- A connection through the wall of a glue tank, for the tube that shows the liquid's level.
- Tank walls are stainless 304, 4 mm thick on a 280 mm tank and 2 mm on a 160 mm tank. One part should serve both.
- Each wall has a 20 mm round hole, square to its surface.
- An elbow screws in from outside: G1/4 thread, 9 mm long, with a hexagon 17 mm across flats that must stay clear of the wall.
- Inside, it may reach at most 5 mm past the wall's inner face, because a stirrer passes in the larger tank.
- Pressure up to 3 bar, and vacuum while the glue is degassed. The joint must be leak-tight for years.
- Epoxy, hardener and cleaning solvent.
- 240 a year.

A 2 mm wall can't hold a G1/4 thread, so the thread needs a thicker socket, and welding it in makes a tight joint without a gasket. That calls for the tank's own steel, 304.

The boss is a turned sleeve of 19.75 mm, which drops into the 20 mm hole with just enough play for the weld. It is 18 mm long. Set with 5 mm behind the wall's outer face, it ends 1 mm inside the thick wall and 3 mm inside the thin one, and stands 13 mm proud, so the elbow's hexagon is well clear.

The G1/4 thread is 12 mm deep for the elbow's 9. Behind it the 11.8 mm core hole runs on into the tank, wide enough for thick resin to follow the level. At the thread 3.3 mm of wall remains, which also keeps welding heat from distorting it much. The outer edge has a 1 mm chamfer.

The part in CadQuery (millimetres):

```python
"""Level boss."""

import cadquery as cq

G14 = 13.157  # ISO 228 pipe threads, major diameters
CORE = {G14: 11.8}

BOSS_PLAY = 0.25
LEVEL_BOSS = (20, 18)


def make_boss(size, thread):
    """A socket that is welded into the shell; its outer end lies on z = 0."""
    r = (size[0] - BOSS_PLAY) / 2
    return (
        cq.Workplane("XY")
        .circle(r)
        .extrude(-size[1])
        .faces(">Z")
        .edges()
        .chamfer(1)
        .faces(">Z")
        .workplane(origin=(0, 0, 0))
        .cboreHole(CORE[thread], thread, round(0.4 * thread + 7))
    )


result = make_boss(LEVEL_BOSS, G14)
```
